- Holds the fan and all sockets at the rear of a mains-powered shaker; 2,000 a year.
- Datum, in mm: outer face, mid-width, chassis pads; x right seen from the front, z up.
- Chassis: M4 at x ±52, 17 ahead of the outer face.
- Fan inside, 70×70, centre z 40, screws of 4.8 on a 61.5 square. It blows outward; fingers must not reach it.
- Snap-in bodies: inlet 27×31 at −57/32, switch 13×19 at −57/62, USB 20×11 at 61/30, hood port 20×7 at 61/58. Their barbs start 1.6 behind the flange.
- Air duct: 2.9 screws at ±44.5/9. Earth: M4 at 56/14.
- Case window to close from inside: 148 wide, up to z 76.5. Case ribs stand 2 ahead of the outer face, at x ±60 above z 73.5.
- Room: 160 wide, 85 high.
- Plugs are pushed in by hand.

This panel takes the push of plugs and must be earthed, so I make it of sheet steel. Laser cutting gives all the openings in one pass, and a single bend forms the foot.

The sheet is 1.5 mm thick. The sockets' barbs start 1.6 mm behind their flanges, so they snap in with 0.1 mm of play. Their openings are 0.3 mm larger than the bodies. The case's ribs stand 0.5 mm behind the sheet and back it near its top when a plug is pushed in.

At 153 × 79 mm the panel overlaps the case's window by 2.5 mm at each side and at the top. The foot reaches 23 mm forward, and its screw holes lie well clear of the bend.

Ten upright slots let the fan's air out. They are 4 mm wide, which keeps fingers off the blades, with bars of 2 mm between them. Their lengths follow the fan's round opening.

CAD program (CadQuery, mm):

```python
"""Rear panel."""

import math
import cadquery as cq

REAR_Y, REAR_W, REAR_H, REAR_FOOT, REAR_T = 152.5, 153, 79, 23, 1.5
REAR_SCREWS, DUCT_SCREWS = [(-52, 135.5), (52, 135.5)], [(-44.5, 9), (44.5, 9)]
PANEL_BOND = (56, 14)
FAN = 70
FAN_PITCH = 61.5
FAN_UP = 40
INLET_AT, SWITCH_AT, USB_AT, HOOD_PORT_AT = (-57, 32), (-57, 62), (61, 30), (61, 58)  # on the rear panel
INLET, SWITCH, USB, HOOD_PORT = (27, 31), (13, 19), (20, 11), (20, 7)
CLEAR = {3: 3.4, 4: 4.5, 5: 5.5}


def bent_panel():
    """A strip that lies on its foot and bends up at the rear, with an inner radius of REAR_T."""
    return (
        cq.Workplane("YZ")
        .moveTo(-REAR_FOOT, 0)
        .lineTo(-2 * REAR_T, 0)
        .tangentArcPoint((0, 2 * REAR_T), relative=False)
        .lineTo(0, REAR_H)
        .lineTo(-REAR_T, REAR_H)
        .lineTo(-REAR_T, 2 * REAR_T)
        .tangentArcPoint((-2 * REAR_T, REAR_T), relative=False)
        .lineTo(-REAR_FOOT, REAR_T)
        .close()
        .extrude(REAR_W / 2, both=True)
    )


def fan_openings():
    """Screw holes and air slots of the fan."""
    s = (
        cq.Workplane("XZ", origin=(0, 0, FAN_UP))
        .rarray(FAN_PITCH, FAN_PITCH, 2, 2)
        .circle(2.6)
    )
    for x in range(-27, 28, 6):
        length = round(2 * math.sqrt((FAN / 2 - 1) ** 2 - x ** 2))
        s = s.moveTo(x, 0).slot2D(length, 4, 90)
    return s.extrude(REAR_T)


def port_opening(at, size):
    """Cut-out with rounded corners: x across, y up from the foot of the panel."""
    return (
        cq.Workplane("XZ")
        .moveTo(*at)
        .rect(size[0] + 0.3, size[1] + 0.3)
        .extrude(REAR_T)
        .edges("|Y")
        .fillet(0.3)
    )


screw_holes = (
    cq.Workplane("XZ")
    .pushPoints([PANEL_BOND])
    .circle(CLEAR[4] / 2)
    .pushPoints(DUCT_SCREWS)
    .circle(CLEAR[3] / 2)
    .extrude(REAR_T)
)
foot_holes = (
    cq.Workplane("XY", origin=(0, -REAR_Y, 0))
    .pushPoints(REAR_SCREWS)
    .circle(CLEAR[4] / 2)
    .extrude(REAR_T)
)

result = bent_panel().cut(screw_holes).cut(fan_openings())
for at, size in ((INLET_AT, INLET), (SWITCH_AT, SWITCH), (USB_AT, USB), (HOOD_PORT_AT, HOOD_PORT)):
    result = result.cut(port_opening(at, size))
result = result.cut(foot_holes)
```
